A fixture table in a welding cell needs upright supports at its rear corners, 160 a year. Each stands on a flat steel pad 74 mm square, the datum, and carries a 60 mm wide cross member whose underside lies 372 mm higher; a rail 60 mm wide and 80 mm deep also butts against one of its sides, level with its top. A quarter of the loaded table and the welding force together bring 0.75 kN down, all joints are welded shut, and the frame is painted and stands indoors.

The load is small: 0.75 kN on a 60 mm square tube with 4 mm walls is under 1 MPa. The joints settle the section instead. A 60 mm face matches the cross member above and the rail at the side, and leaves 7 mm of the pad free all round for a fillet weld.

I saw it from S235 tube, square at both ends, to the full 372 mm between pad and cross member. No end plates are needed, since the pad closes the bottom and the cross member covers the top.

Once welded the tube would trap air, so a 4 mm vent goes through one wall 90 mm above the lower end. That is well below the rail, which starts at 292 mm.

The model, in FreeCAD:

```python
"""Rear table leg, drawn lying down: x runs up the leg from its lower end, which stands on the pad at x = 0."""

import FreeCAD as App
import Part
from FreeCAD import Vector

TUBE, DEEP_TUBE, TUBE_WALL = 60, 80, 4
FLOOR_GAP = 100
TABLE_PLATE, TABLE_TOP = 15, 635

FLOOR_TOP = FLOOR_GAP + TUBE
BEARER_TOP = TABLE_TOP - TABLE_PLATE
LEG_TOP = BEARER_TOP - DEEP_TUBE
LEG_PAD = 8
TUBE_CORNER = 6

length = LEG_TOP - FLOOR_TOP - LEG_PAD


def rounded(inset=0):
    """A square bar along x with rounded corners, inset from the outside of the tube."""
    width = TUBE - 2 * inset
    bar = Part.makeBox(length, width, width, Vector(0, -width / 2, -width / 2))
    corners = [e for e in bar.Edges if e.BoundBox.XLength > length / 2]
    return bar.makeFillet(TUBE_CORNER - inset, corners)


piece = rounded().cut(rounded(TUBE_WALL))

# The tube is shut by its welds, so it has a vent
x, d = 90, 4
vent = Part.makeCylinder(d / 2, TUBE_WALL + 2, Vector(x, 0, -TUBE / 2 - 1))
piece = piece.cut(vent)

result = piece
Part.show(result)
```
